Lower shell of a palm-sized folding quadcopter; it carries everything else. Datum: centre of the four fold axes, ground z 0, nose −x, mm.

- Fold axes at (±24.4, ±23.8). Arm roots: 8.9 diameter, 3.7 bore, z 9.0 to 15.5. They swing 132° toward the waist from 51° off the long axis; a 9.6 pod sits 17 out. Below z 11.7 each root is cut away over 202° to take a stop. Its top 1.3 carries a track of 9.6 diameter, with ridges 5.1 (open) and 5.0 (folded) from the axis, which pass the detent 12° before the stops.
- Stop each arm both ways against 0.34 N m; hold it there with about 15 mN m.
- Upper shell: nose x −40.3, rim z 12.75; bears on the fold axes at z 16.1, with 1.4 × 5 screws.
- Battery: 22.8 wide, z 3.7 to 12.5, front x −13.8, enters from the tail. Its catch is 5 wide, 1.2 deep, rear face x 26.
- Flight board: underside z 13.8, holes (−12.5 and 12, ±13.5); plug 4 × 8 at x −16.2.
- Wi-Fi board: underside z 8.4, holes (−26.3, ±9), warm.
- Motor leads: two of 0.55 diameter from each arm, pinched side by side at (±20, ±14.2), z 15.35.
- Camera 6 × 6, front x −38; a window of 6 diameter; two lamps of 3 diameter at y ±8; all z 12.7.
- 200,000 a year; no side cores.

The shell must be stiff at the pivots yet springy at the detents and the latch. ABS does both, and one straight-pull moulding then replaces five springs.

Each fold axis gets a 3.5 mm post, cored from below to avoid a sink. A key at its foot, 70° wide and 2.7 mm high, takes the 0.34 N m: about 17 MPa when open and 30 when folded, where its end is trimmed. The detent finger starts at the floor, down in a well, because it needs its 11.8 mm of length to bend without breaking. Its foot is flared.

The battery runs between two ribs and under four claws. Each claw has a window below it in the floor, so the mould forms its underside without a side core. A floor tongue, 16 mm wide and nearly 15 long, springs up round the catch.

The plug is backed by a cradle, since every insertion pushes on it. Slots under the Wi-Fi board let air in. Lens and lamp openings are half in this rim, so they draw straight.

The part in CadQuery (millimetres):

```python
"""Lower body."""

import math
import cadquery as cq

PIVOT_X, PIVOT_Y = 24.4, 23.8
OPEN, FOLD = 51, 132  # an open arm's angle from the long axis, and its swing toward the waist
SEAM = 12.7  # shells, arms and pods all part at this height
SEAM_GAP = 0.1  # the shells seat on the pivot posts, not on their rims
WALL = 1.0
TUB_WALL = 1.1
RIB = 1.2
ROOT = 0.3  # how far a rib or boss is sunk into the wall that carries it
INSIDE_R = 0.25
TUB_DRAFT = 2
RIB_DRAFT = 0.6
SHUT_OFF = 3
NOSE_X, TUB_END = -40.3, 29.3
FRONT = [(NOSE_X, 12.4, 5), (-32.6, 18.4, 5), (-10.1, 17.3, 0.5), (-8.7, 15.4, 0.5)]
WAIST, HIP = (1, 13.55, 0.5), (13.1, 19.7, 0.6)
TUB = [*FRONT, WAIST, HIP, (TUB_END, 17.1, 0.5)]
CHIN = [(NOSE_X, 9, 5), (-29.8, 18, 5), *TUB[2:]]  # the cheeks rake back toward the belly
BELLY, BELLY_CHAMFER = 2.6, (1.2, 2.2)  # underside
FLOOR = BELLY + TUB_WALL
LUG_R = 4.8
LUG_END_EDGE, LUG_WAIST_EDGE = 28.5, 39  # lean of its two straight edges
LUG_UNDER = 15.6
LUG_ROOT_Y = 15.6
LOW_LUG_TOP, LOW_LUG_RIM = 8.9, 7.8
LOW_LUG_UNDER, LOW_LUG_CHAMFER = 6.7, 1.4  # the lower lug thickens under its rim
JAMB = [(11.9, 16.5), (14.8, 16.5), (14.8, 19.7), (13.6, 19.5), (11.9, 17.3)]  # the pillar beside each front lug
SCREW_D = 1.4
PILOT_D, PILOT_DEPTH, CORE_D = 1.1, 5, 1.4
POST_D = 3.5
POST_TOP = 16.1
SPIGOT_D, SPIGOT_H = 2.8, 0.7  # the post's top, which enters the canopy's boss
KEY_R, KEY_SPAN, KEY_H = 4.4, 70, 2.7  # the stop at the post's foot: 0.34 N m press it with 17 MPa when open and 30 when folded
NOSE_AT = 4.5
NOSE_LAND = 0.4
NOSE_W = 1.5
NOSE_LEAD = 0.4
RAMP = 40
CLICK = 12  # degrees from a ridge to the stop
FINGER_AT = OPEN + 180 + CLICK
FINGER_FOOT, FINGER_TIP = ((4.5, -0.9), (6.15, 2.7)), ((5.1, -0.78), (6.03, 2))  # corners, with x from the pivot toward the finger
FINGER_FOOT_R = 0.3
WELL_Y, WELL_EDGE = 20.3, 0.7
WELL = [(18.2, 15.7), (23.1, 13.2), (26.1, 19.1), (25.5, WELL_Y), (23.5, WELL_Y), (21.1, 21.5)]  # the finger's well, whose walls carry the lower lug
END_PLAY = 0.1
ARM_TOP = LUG_UNDER - END_PLAY
BOARD_Z = 13.8
BOSS_X = (-12.5, 12)
BOSS_Y = 13.5
BOSS_D = 3.3
BOARD_PIN_D = 1.3
BOARD_SCREWS = [(BOSS_X[0], -BOSS_Y), (BOSS_X[1], BOSS_Y)]
BOARD_PINS = [(BOSS_X[0], BOSS_Y), (BOSS_X[1], -BOSS_Y)]
PLUG_X = -16.2
PLUG = (4, 8, 7)
PLUG_PLAY, PLUG_CRADLE_TOP, PLUG_CHEEK = 0.15, 12, 2.6  # a cradle in the tub backs the plug
COMB = (20, 14.2)
COMB_L = 3.4
COMB_TOP = 16
COMB_SLOT = (1, 1.3)
COMB_TURN = 45
PACK_X = -13.8
PACK_HALF = 11.4
PACK_TOP = 12.5
PACK_PLAY = 0.25
BAY_HALF = PACK_HALF + PACK_PLAY
LATCH_ROOT, LATCH_X, LATCH_W, LATCH_SLOT = 13, 26, 16, 1  # a tongue in the tub's floor; its window's rear edge at LATCH_X
CATCH_W = 5
CATCH_L = 3.7
STOP_Y, STOP_W, STOP_H = 7.5, 4, 2.5  # the pack's front stops
GUIDE_T, GUIDE_H = 1.1, 2  # the pack runs between two ribs from the mouth to the stops
CLAWS, CLAW_L, CLAW_REACH, CLAW_RAMP = (-9, 8.5), 4.6, 1.6, (0.6, 0.2)  # four claws hold it down on its way to the pins
CLAW_UNDER = PACK_TOP + 0.2  # the board lies on their backs
LENS_D = 6
LENS_PLAY = 0.1
LENS_BACK = NOSE_X + 2.3
CAMERA = (4, 6, 6)
LAMP_Y = 8
LAMP_D = 3
LAMP_L = 5.2
LAMP_FLANGE = (3.8, 1)
LAMP_BACK = NOSE_X + 0.1 + LAMP_L  # each looks out of a notch in the seam, beside the lens
NOSE_HOLES = [(0, LENS_D), (-LAMP_Y, LAMP_D), (LAMP_Y, LAMP_D)]
WIFI_X = -26.3
WIFI_Z = 8.4
WIFI_SCREWS = [(WIFI_X, -9), (WIFI_X, 9)]
BELLY_VENT, BELLY_VENT_PITCH, BELLY_VENTS = (10.5, 1.5), 2.8, 5
BELLY_VENT_X = (WIFI_X, -8, 4)  # one grille under the Wi-Fi board and two under the battery
CORNERS = [(-1, -1), (-1, 1), (1, -1), (1, 1)]
PIVOTS = [(sx * PIVOT_X, sy * PIVOT_Y) for sx, sy in CORNERS]
CORES = [(*spot, top - WALL) for spots, top in ((PIVOTS, POST_TOP - PILOT_DEPTH), (BOARD_SCREWS, BOARD_Z - PILOT_DEPTH), (BOARD_PINS, BOARD_Z - WALL))
         for spot in spots]  # posts and bosses are cored from below, up to z


def tan(degrees):
    return math.tan(math.radians(degrees))


def polar(radius, degrees, x=0.0, y=0.0):
    return x + radius * math.cos(math.radians(degrees)), y + radius * math.sin(math.radians(degrees))


def plan(half, inset=0.0, z=0.0):
    """The outline of a half outline and its mirror image, moved in by inset, at height z."""
    corners = [(x, -y, r) for x, y, r in half] + half[::-1]
    points, spots = [cq.Vector(x, y, 0) for x, y, _ in corners], []
    for k, (_, _, r) in enumerate(corners):
        a, b = (points[k] - points[k - 1]).normalized(), (points[(k + 1) % len(points)] - points[k]).normalized()
        inward = cq.Vector(0, 0, 1).cross(a + b) * (1 / (1 + a.dot(b)))
        spots.append((points[k] + inward * inset, max(r - math.copysign(1, a.cross(b).z) * inset, min(r, 0.6))))
    face = cq.Face.makeFromWires(cq.Wire.makePolygon([p for p, _ in spots], close=True))
    for p, r in spots:
        corner = min(face.Vertices(), key=lambda v: (v.Center() - p).Length)
        face = face.fillet2D(r, [corner])
    return face.outerWire().moved(cq.Location((0, 0, z)))


def sector(inner, outer, middle, span, z):
    """Part of a ring about z."""
    (a, b, c), (d, e, f) = [[polar(r, middle + turn) for turn in (-span / 2, 0, span / 2)] for r in (inner, outer)]
    return (
        cq.Workplane(origin=(0, 0, z))
        .moveTo(*a)
        .lineTo(*d)
        .threePointArc(e, f)
        .lineTo(*c)
        .threePointArc(b, a)
        .close()
    )


def rib(x, y, length, width, start, end, angle=0, draft=RIB_DRAFT):
    """A rib, or the steel of a notch, that thins from its root at z = start to length x width at z = end."""
    grow = 2 * abs(end - start) * tan(draft)
    return (
        cq.Workplane(origin=(x, y, start))
        .transformed(rotate=(0, 0, angle))
        .rect(length + grow, width + grow)
        .workplane(offset=end - start)
        .rect(length, width)
        .loft(ruled=True)
        .val()
    )


def pin(x, y, d, start, end):
    """A round boss or core pin that thins from its root at z = start to d at z = end."""
    height = abs(end - start)
    return cq.Solid.makeCone(d / 2 + height * tan(RIB_DRAFT), d / 2, height, cq.Vector(x, y, start), cq.Vector(0, 0, end - start))


def block(*levels):
    """A solid through rectangles at (z, one corner, the opposite corner)."""
    return cq.Solid.makeLoft(
        [cq.Wire.makePolygon([cq.Vector(x0, y0, z), cq.Vector(x1, y0, z), cq.Vector(x1, y1, z), cq.Vector(x0, y1, z)], close=True)
         for z, (x0, y0), (x1, y1) in levels],
        True,
    )


def grown(corners, by):
    (x0, y0), (x1, y1) = corners
    return (x0 - by, y0 - by), (x1 + by, y1 + by)


def sides(*shapes):
    return cq.Workplane().add([copy for shape in shapes for copy in (shape, shape.mirror("XZ"))])


def four(shape):
    return sides(shape, shape.mirror("YZ"))


def lug_plan(inset, z):
    """The rear right lug's outline, which runs on into the body."""
    r, root = LUG_R - inset, LUG_ROOT_Y - inset
    a, middle, b = (polar(r, angle, PIVOT_X, PIVOT_Y) for angle in (-LUG_END_EDGE, OPEN, 180 - LUG_WAIST_EDGE))
    return (
        cq.Workplane(origin=(0, 0, z))
        .moveTo(*a)
        .threePointArc(middle, b)
        .lineTo(b[0] - (b[1] - root) * tan(LUG_WAIST_EDGE), root)
        .lineTo(a[0] - (a[1] - root) * tan(LUG_END_EDGE), root)
        .close()
        .val()
    )


def lug_body(*levels):
    """A lug lofted through (inset, z) levels."""
    return cq.Solid.makeLoft([lug_plan(*level) for level in levels], True)


def jamb(low, high):
    """The pillar beside the front right lug."""
    return cq.Workplane(origin=(0, 0, low)).polyline(JAMB).close().extrude(high - low, taper=RIB_DRAFT).val().mirror("YZ")


def nose_holes():
    """The openings for lens and lamps, half in each shell."""
    return cq.Workplane().add(
        [cq.Solid.makeCylinder(d / 2 + LENS_PLAY, 2.6, cq.Vector(NOSE_X - 0.5, y, SEAM), cq.Vector(1, 0, 0)) for y, d in NOSE_HOLES]
    )


def tub_body(wall=0.0):
    """The lower body as one solid; with wall, the room in it."""
    top = SEAM - SEAM_GAP / 2 + 0.1 * bool(wall)
    knee = BELLY + BELLY_CHAMFER[1] + wall / 3
    at = lambda z: wall + (SEAM - z) * tan(TUB_DRAFT)
    levels = [(CHIN, at(knee) + BELLY_CHAMFER[0] - wall / 2, BELLY + wall), (CHIN, at(knee), knee), (TUB, at(top), top)]
    return cq.Solid.makeLoft([plan(*level) for level in levels], True)


def finger_frame():
    """At the rear right pivot, x toward the detent finger."""
    return cq.Location((PIVOT_X, PIVOT_Y, 0), (0, 0, 1), FINGER_AT)


def well_body(*levels):
    """The rear right finger's well lofted through (margin, z) levels."""
    wires = []
    for margin, z in levels:
        outline = cq.Wire.makePolygon([cq.Vector(x, y, 0) for x, y in WELL], close=True).offset2D(margin, "intersection")[0]
        face = cq.Face.makeFromWires(outline)
        face = face.fillet2D(INSIDE_R + max(margin, 0), face.Vertices())
        wires.append(face.outerWire().moved(cq.Location((0, 0, z))))
    return cq.Solid.makeLoft(wires, True)


def well(wall=0.0):
    """The room in the well; with wall, its outside."""
    at = lambda z: (wall - (LOW_LUG_TOP - z) * tan(RIB_DRAFT), z)
    if not wall:
        return well_body(at(FLOOR), at(LOW_LUG_TOP + 0.1))
    knee = at(BELLY + WELL_EDGE)
    return well_body((knee[0] - WELL_EDGE, BELLY), knee, at(LOW_LUG_RIM + ROOT))


def pivot_fittings():
    """Detent finger, post and stop key of the rear right pivot."""
    ridge = []
    for z, lead in ((FLOOR, (FLOOR - ARM_TOP) * tan(RIB_DRAFT)), (ARM_TOP - NOSE_LEAD, 0), (ARM_TOP, NOSE_LEAD)):
        flank = [(NOSE_AT + lead, NOSE_LAND / 2), (NOSE_AT + lead + (NOSE_W - NOSE_LAND) / 2 * tan(RAMP), NOSE_W / 2), (FINGER_TIP[1][0] - ROOT, NOSE_W / 2)]
        outline = [(x, -y) for x, y in flank] + flank[::-1]
        ridge.append(cq.Wire.makePolygon([cq.Vector(x, y, z) for x, y in outline], close=True))
    foot = grown(FINGER_FOOT, FINGER_FOOT_R)  # a flared foot eases the root
    finger = (
        cq.Workplane(obj=block((FLOOR, *FINGER_FOOT), (ARM_TOP, *FINGER_TIP)))
        .union(cq.Solid.makeLoft(ridge, True))
        .union(block((FLOOR - ROOT, *foot), (FLOOR, *foot), (FLOOR + 3 * FINGER_FOOT_R, *grown(FINGER_FOOT, -FINGER_FOOT_R / 2))))
    )
    well_side = cq.Plane(origin=(0, WELL_Y + 0.05 - PIVOT_Y, LOW_LUG_TOP), xDir=(1, 0, 0), normal=(0, -1, tan(RIB_DRAFT)))
    post = (
        sector(1, KEY_R, 180 + OPEN + FOLD / 2, KEY_SPAN, LOW_LUG_TOP - ROOT)
        .extrude(KEY_H + ROOT, taper=RIB_DRAFT)
        .cut(cq.Workplane(well_side).rect(20, 20).extrude(5))
        .union(pin(0, 0, POST_D - 0.1, LOW_LUG_TOP - ROOT, POST_TOP - SPIGOT_H))
        .edges(">Z")
        .chamfer(0.25)
        .union(pin(0, 0, SPIGOT_D, POST_TOP - SPIGOT_H, POST_TOP))
        .edges(">Z")
        .chamfer(0.1)
    )
    return finger.val().moved(finger_frame()), post.val().moved(cq.Location((PIVOT_X, PIVOT_Y, 0)))


def under_claw(x):
    """The room under a claw, down through its window in the floor."""
    low, (run, rise), end = BELLY - 1, CLAW_RAMP, x + CLAW_L / 2
    reach = lambda z: 0.03 + (CLAW_UNDER + rise - z) * tan(SHUT_OFF)
    room = block(*((z, (x - CLAW_L / 2 - reach(z), BAY_HALF - CLAW_REACH - reach(z)), (end + reach(z), BAY_HALF + (CLAW_UNDER - z) * tan(RIB_DRAFT))) for z in (low, CLAW_UNDER + rise)))
    profile = [(x - CLAW_L, low), (x + CLAW_L, low), (x + CLAW_L, CLAW_UNDER + rise), (end, CLAW_UNDER + rise), (end - run, CLAW_UNDER), (x - CLAW_L, CLAW_UNDER)]
    return cq.Workplane(obj=room).intersect(cq.Workplane("XZ").polyline(profile).close().extrude(2 * BAY_HALF, both=True)).val()


def lamp_seat():
    """The right nose lamp's saddle, and the stop behind its flange."""
    flange_d, flange_t = LAMP_FLANGE
    back, forward = cq.Vector(LAMP_BACK + 0.05, LAMP_Y, SEAM), cq.Vector(-1, 0, 0)
    return (
        cq.Workplane(obj=rib(LAMP_BACK - flange_t - RIB / 2 - 0.05, LAMP_Y, RIB, LAMP_D + 2, FLOOR - ROOT, SEAM - 0.4))
        .union(rib(LAMP_BACK, LAMP_Y, 2 * flange_t + RIB, RIB, FLOOR - ROOT, SEAM - 0.8))
        .intersect(cq.Workplane(obj=tub_body(TUB_WALL / 2)))
        .cut(cq.Solid.makeCylinder(flange_d / 2 + 0.1, flange_t + 0.1, back, forward))
        .cut(cq.Solid.makeCylinder(LAMP_D / 2 + 0.02, LAMP_L, back, forward))
        .val()
    )


rim = SEAM - SEAM_GAP / 2
finger, post = pivot_fittings()
tub = (
    cq.Workplane(obj=tub_body())
    .union(four(lug_body((LOW_LUG_CHAMFER, LOW_LUG_UNDER), (0, LOW_LUG_RIM), (0, LOW_LUG_TOP))))
    .union(four(well(WALL - 0.05)))
    .union(sides(jamb(SEAM + SEAM_GAP / 2, 2 * SEAM - LOW_LUG_RIM).mirror("XY", (0, 0, SEAM))))
    .cut(tub_body(TUB_WALL))
    .cut(four(lug_body((WALL, LOW_LUG_TOP), (WALL - 0.05, SEAM + 1))))
    .cut(four(well()))
    .union(four(finger))
    .union(four(post))
)

# battery bay: guides, the board's bosses, mouth, claws, front stops, the plug's cradle and the latch tongue
guide = cq.Workplane(obj=rib((BOSS_X[0] + TUB_END) / 2, BAY_HALF + GUIDE_T / 2 + 0.03, TUB_END - BOSS_X[0], GUIDE_T, FLOOR - ROOT, FLOOR + GUIDE_H))
for x in BOSS_X:
    guide = guide.union(rib(x, BOSS_Y + 4, RIB, 6, FLOOR - ROOT, SEAM - 2))
guide = guide.intersect(cq.Workplane(obj=tub_body(TUB_WALL / 2)))
tub = tub.union(sides(guide.val()))
for x in BOSS_X:
    tub = tub.union(sides(pin(x, BOSS_Y, BOSS_D, FLOOR - ROOT, BOARD_Z)))
tub = tub.cut(cq.Workplane(obj=rib(TUB_END, 0, 6, 2 * BAY_HALF, SEAM + 1, FLOOR, draft=SHUT_OFF)))
# a square lip where the floor would run out to an edge
tub = tub.cut(cq.Workplane(origin=(TUB_END - 1.55, 0, FLOOR - 2)).box(2, 2 * BAY_HALF, 2, centered=(False, True, False)))
for x in CLAWS:
    tub = tub.union(sides(rib(x, BAY_HALF + (RIB - CLAW_REACH) / 2, CLAW_L, CLAW_REACH + RIB, FLOOR - ROOT, BOARD_Z)))
    tub = tub.cut(sides(under_claw(x)))
tub = tub.union(sides(rib(PACK_X - RIB / 2 - 0.05, STOP_Y, RIB, STOP_W, FLOOR - ROOT, FLOOR + STOP_H)))
back, side = PLUG_X - (PLUG[0] + WALL) / 2 - PLUG_PLAY, (PLUG[1] + WALL) / 2 + 2 * PLUG_PLAY
tub = tub.union(rib(back, 0, WALL, 2 * side + WALL, FLOOR - ROOT, PLUG_CRADLE_TOP))
tub = tub.union(sides(rib(back + PLUG_CHEEK / 2, side, PLUG_CHEEK, WALL, FLOOR - ROOT, PLUG_CRADLE_TOP - 2)))
slots = (
    cq.Workplane(origin=(0, 0, BELLY - 1))
    .pushPoints([((LATCH_ROOT + TUB_END) / 2, s * (LATCH_W + LATCH_SLOT) / 2) for s in (-1, 1)])
    .slot2D(TUB_END - LATCH_ROOT, LATCH_SLOT)
    .pushPoints([(x, (k - (BELLY_VENTS - 1) / 2) * BELLY_VENT_PITCH) for x in BELLY_VENT_X for k in range(BELLY_VENTS)])
    .slot2D(*BELLY_VENT)
    .extrude(TUB_WALL + 1.5)
)
window = (
    cq.Workplane(origin=(LATCH_X - CATCH_L / 2 - PACK_PLAY, 0, BELLY - 1))
    .rect(CATCH_L + 2 * PACK_PLAY, CATCH_W + 4 * PACK_PLAY)
    .extrude(TUB_WALL + 1.5)
    .edges("|Z")
    .fillet(0.3)
)
tub = tub.cut(slots).cut(window)

# camera cradle, lamp seats, the Wi-Fi board's bosses and the leads' posts
back = LENS_BACK + CAMERA[0] + RIB / 2 + 0.1
comb = rib(*COMB, WALL, COMB_L, FLOOR - ROOT, COMB_TOP, COMB_TURN).cut(
    rib(*COMB, 2 * RIB, COMB_SLOT[0], COMB_TOP + 1, COMB_TOP - COMB_SLOT[1], COMB_TURN)
)
tub = (
    tub.union(rib(back, 0, RIB, CAMERA[1] + 2 * RIB, FLOOR - ROOT, rim))
    .union(sides(rib(back - 1.5, (CAMERA[1] + RIB) / 2 + 0.1, 3, RIB, FLOOR - ROOT, rim - 0.5)))
    .union(rib(back - 1.5, 0, 3, RIB, FLOOR - ROOT, SEAM - CAMERA[2] / 2))
    .union(sides(lamp_seat()))
    .cut(nose_holes())
    .union(cq.Workplane().add([pin(x, y, BOSS_D, FLOOR - ROOT, WIFI_Z) for x, y in WIFI_SCREWS]))
    .union(four(comb))
)

# the board's pins, pilot holes, and cores from below
tub = tub.union(
    cq.Workplane().add([cq.Solid.makeCone(BOARD_PIN_D / 2 + 0.05, BOARD_PIN_D / 2 - 0.1, 1.6, cq.Vector(x, y, BOARD_Z)) for x, y in BOARD_PINS])
)
for spots, z in ((PIVOTS, POST_TOP), (BOARD_SCREWS, BOARD_Z), (WIFI_SCREWS, WIFI_Z)):
    pilots = [pin(x, y, PILOT_D - 0.06, z, max(z - PILOT_DEPTH, FLOOR - 0.1)) for x, y in spots]
    leads = [cq.Solid.makeCone(PILOT_D / 2 - 0.05, SCREW_D / 2 + 0.05, 0.35, cq.Vector(x, y, z - 0.35)) for x, y in spots]
    tub = tub.cut(cq.Workplane().add(pilots)).cut(cq.Workplane().add(leads))
tub = tub.cut(cq.Workplane().add([pin(x, y, CORE_D, BELLY - 0.1, z) for x, y, z in CORES]))

result = tub
```
